A mower's engine (15 kg, 3,200 rpm) and generator (3.5 kg) need a stiff base on a 3 mm deck top, which is strong only near two upright plates, whose inner faces lie 251 mm left and right of the crankshaft. The crankshaft's axis, where it crosses the engine's mounting face, is the datum. The engine has a 50 mm pilot and three M8 threads on a 203 mm circle, at 55°, 180° and 305° from forward. The generator's axis is 186 mm away at 109°, with a 20 mm shaft collar and two M8 ears 148 mm apart, square to that line. It must slide 22 mm inward and 14 mm outward to tension a belt. The belt drive hangs below and reaches 43 mm down; fingers must be kept out of it. 300 a year.

The belt needs 43 mm beneath the engine, so the base becomes a hat 45 mm high, with the drive inside it. That height also gives the stiffness: across the deck the hat's second moment is over a hundred times that of a flat 5 mm plate.

It is 488 mm long, ending 7 mm short of each upright plate. Of its six M8 bolts, four stand at the ends, 29 mm from those plates, so most of the engine's shaking goes there and not into the middle of the deck. The closed ends stop 1 mm above the deck and keep fingers out. At their bends they are 260 mm wide, as wide as the top is flat, which leaves a 7 mm slot at each corner. The generator's pulley comes within 57 mm of one of these slots, and ISO 13857 asks for 20 mm. Ends 250 mm wide would leave 11 mm, 53 mm from the pulley, where it asks for 100 mm. Near the deck the side walls curve out into their feet, and the slot would widen to 16 mm; so from 15 mm below the top the ends are 290 mm wide and lap the side walls, with a gap of 5 mm, for which 10 mm is enough. Slots with 36 mm of travel, two for the ears and a 24 mm one for the collar, let the generator slide. Its body covers the collar's slot, but the ears, 22 mm wide, leave up to 30 mm of their 9 mm slots open, 34 mm from the generator's pulley, where ISO 13857 asks for 80 mm. A 1 mm steel sheet, clamped under the generator and sliding with it, must cover them wherever the generator runs; it puts the belt only 0.3° out of line. The model doesn't have this sheet yet. The pad is laser cut from 5 mm S235 and folded, without welding.

The model, in CadQuery:

```python
"""Engine pad. A hat whose closed ends guard the belt; the origin is where the crankshaft meets its top."""

import math
import cadquery as cq

CLEAR = {3: 3.4, 4: 4.5, 5: 5.5, 6: 6.6, 8: 9, 10: 11, 12: 13}  # clearance holes
BLADE_X = -5  # the crankshaft, in the deck's own x, in which PAD_X and PAD_BOLTS are given
PAD_T, PAD_H, PAD_X, PAD_Y, PAD_FOOT = 5, 45, (-165, 115), (-244, 244), 32  # it bridges the deck between the two upright plates
PAD_BOLT_OUT, PAD_BOLT_STEP = 21, 222  # the end bolts stand beside the upright plates
PAD_BOLTS = [(x, k * PAD_BOLT_STEP) for x in (PAD_X[0] - PAD_BOLT_OUT, PAD_X[1] + PAD_BOLT_OUT) for k in (-1, 0, 1)]
ENGINE_PCD = 203
ENGINE_PILOT = 50
ENGINE_FEET = (55, 180, 305)
BELT_LENGTH = 640
CRANK_PULLEY = 95
GENERATOR_PULLEY = 75
GENERATOR_ANGLE = 109
GENERATOR_PCD = 148
GENERATOR_BOLTS = (90, 270)
BELT_SLACK, BELT_TAKE_UP = 22, 14  # the generator's travel inward and outward


def polar(radius, degrees):
    return (radius * math.cos(math.radians(degrees)), radius * math.sin(math.radians(degrees)))


def band_length(distance):
    """The length of a belt round both pulleys."""
    a, b = CRANK_PULLEY / 2, GENERATOR_PULLEY / 2
    return 2 * math.sqrt(distance**2 - (a - b) ** 2) + math.pi * (a + b) + 2 * (a - b) * math.asin((a - b) / distance)


def tensioned(length, place):
    """The place of the sliding wheel at which the band has its length."""
    for _ in range(8):
        place += (length - band_length(place)) / 2
    return place


def ring_of(diameter, angles):
    return [polar(diameter / 2, a) for a in angles]


BELT_DISTANCE = tensioned(BELT_LENGTH, 200)

rear, front = (x - BLADE_X for x in PAD_X)
middle = (rear + front) / 2
start, end, inner = PAD_Y[0] + 2 * PAD_T, PAD_Y[1] - 2 * PAD_T, front - rear - 4 * PAD_T  # the ends are folded as wide as the top is flat

# the hat, each bend with the inside radius PAD_T
hat = (
    cq.Workplane("XZ")
    .moveTo(front + PAD_FOOT, PAD_T - PAD_H)
    .lineTo(front + PAD_T, PAD_T - PAD_H)
    .tangentArcPoint((-PAD_T, PAD_T))
    .lineTo(front, -2 * PAD_T)
    .tangentArcPoint((-2 * PAD_T, 2 * PAD_T))
    .lineTo(rear + 2 * PAD_T, 0)
    .tangentArcPoint((-2 * PAD_T, -2 * PAD_T))
    .lineTo(rear, 2 * PAD_T - PAD_H)
    .tangentArcPoint((-PAD_T, -PAD_T))
    .lineTo(rear - PAD_FOOT, PAD_T - PAD_H)
    .lineTo(rear - PAD_FOOT, -PAD_H)
    .lineTo(rear - PAD_T, -PAD_H)
    .tangentArcPoint((2 * PAD_T, 2 * PAD_T))
    .lineTo(rear + PAD_T, -2 * PAD_T)
    .tangentArcPoint((PAD_T, PAD_T))
    .lineTo(front - 2 * PAD_T, -PAD_T)
    .tangentArcPoint((PAD_T, -PAD_T))
    .lineTo(front - PAD_T, 2 * PAD_T - PAD_H)
    .tangentArcPoint((2 * PAD_T, -2 * PAD_T))
    .lineTo(front + PAD_FOOT, -PAD_H)
    .close()
    .extrude(end, both=True)
)

# a closed end, drawn from the axis of its bend
closed_end = (
    cq.Workplane("YZ", origin=(middle, start, -2 * PAD_T))
    .moveTo(0, 2 * PAD_T)
    .threePointArc(polar(2 * PAD_T, 135), (-2 * PAD_T, 0))
    .lineTo(-2 * PAD_T, 1 - PAD_H + 2 * PAD_T)
    .lineTo(-PAD_T, 1 - PAD_H + 2 * PAD_T)
    .lineTo(-PAD_T, 0)
    .threePointArc(polar(PAD_T, 135), (0, PAD_T))
    .close()
    .extrude(inner / 2, both=True)
)
# below its bend an end laps the side walls, which curve out into their feet
lap = cq.Workplane("XY", origin=(middle, PAD_Y[0] + PAD_T / 2, 1 - PAD_H)).box(
    front - rear + 2 * PAD_T, PAD_T, PAD_H - 1 - 3 * PAD_T, centered=(True, True, False)
)
closed_end = closed_end.union(lap)
pad = hat.union(closed_end).union(closed_end.mirror("XZ"))

engine_holes = (
    cq.Workplane("XY")
    .circle(ENGINE_PILOT / 2 + 0.2)
    .pushPoints(ring_of(ENGINE_PCD, ENGINE_FEET))
    .circle(CLEAR[8] / 2)
    .extrude(-PAD_T)
)
# the generator slides out to tension the belt
travel = BELT_SLACK + BELT_TAKE_UP
generator_slots = (
    cq.Workplane("XY")
    .transformed(rotate=(0, 0, GENERATOR_ANGLE))
    .center(BELT_DISTANCE + (BELT_TAKE_UP - BELT_SLACK) / 2, 0)
    .slot2D(travel + 24, 24)
    .pushPoints(ring_of(GENERATOR_PCD, GENERATOR_BOLTS))
    .slot2D(travel + CLEAR[8], CLEAR[8])
    .extrude(-PAD_T)
)
bolt_holes = (
    cq.Workplane("XY", origin=(0, 0, PAD_T - PAD_H))
    .pushPoints([(x - BLADE_X, y) for x, y in PAD_BOLTS])
    .circle(CLEAR[8] / 2)
    .extrude(-PAD_T)
)

result = pad.cut(engine_holes).cut(generator_slots).cut(bolt_holes)
```
